Each folding propeller has two blades that swing on screws standing up from a hub. The part I want from you holds the upper ends of those screws. Datum is the hub's upper face at the shaft axis, with x toward the blades. Two posts on the hub end at z 12; each covers x 6 to 16 and y ±16 on its side, and four M4 screws pass down through them at x ±11, y ±11. The blade screws have 8 mm shoulders at x ±35, and their heads come down to z 16. At 3,700 rpm each blade pulls outward with 1.9 kN, at z 5.6. The blades must swing freely underneath. It lives outdoors in spray mist, and 12,000 are needed a year.

If each screw were held only in the hub, 1.9 kN would bend it as a cantilever. Held here as well, it acts as a beam between z 0 and z 14, and this part takes about 1.9 × 5.6/14 = 0.76 kN. The two blades pull against each other, so a flat tie is enough.

Post tops and screw heads leave 4 mm, which sets the thickness. Round the pivots the plate is 18 mm wide: (18 − 8.1) × 4 = 40 mm², or 19 MPa, and the hole's wall sees 24 MPa. That is low for 6061-T6. Over the posts it widens to 32 mm for the four 4.5 mm screw holes, with a 14 mm window in the middle.

The outline is laser-cut. The pivot holes are cut small and then reamed to 8.1 mm, because a rough, tapered laser edge would wear against the shoulder. Last of all the plate is anodised, since bare aluminium would pit in the spray mist beside the stainless screws.

The model, in CadQuery:

```python
"""Hub bridge. Its underside, which rests on the posts, is z = 0 here and z 12 from the hub's upper face."""

import cadquery as cq

M4_CLEAR = 4.5
HUB_SCREW = 11
PIVOT_R = 35
PIVOT_D = 8
HUB_END_R = 9
HUB_HALF = 16
BRIDGE_T, BRIDGE_WINDOW = 4, 14


def whole_outline(quarter):
    """The anticlockwise outline that a quarter gives when mirrored about both axes."""
    right = [(x, -y) for x, y in quarter] + [(x, y) for x, y in quarter[::-1] if y]
    return right + [(-x, -y) for x, y in right]


HUB_OUTLINE = whole_outline(((HUB_HALF, HUB_HALF), (HUB_HALF + 7, HUB_END_R), (PIVOT_R + HUB_END_R, HUB_END_R)))

bridge = (
    cq.Workplane("XY")
    .polyline(HUB_OUTLINE)
    .close()
    .extrude(BRIDGE_T)
    .edges("|Z")
    .filter(lambda edge: abs(edge.Center().x) > PIVOT_R)
    .fillet(HUB_END_R - 1)
    .edges("|Z")
    .filter(lambda edge: abs(edge.Center().x) < PIVOT_R)
    .fillet(6)
)

bridge = (
    bridge.faces(">Z")
    .workplane()
    .hole(BRIDGE_WINDOW)
    .rarray(2 * HUB_SCREW, 2 * HUB_SCREW, 2, 2)
    .hole(M4_CLEAR)
    .pushPoints([(PIVOT_R, 0), (-PIVOT_R, 0)])
    .hole(PIVOT_D + 0.1)
)

result = bridge
```
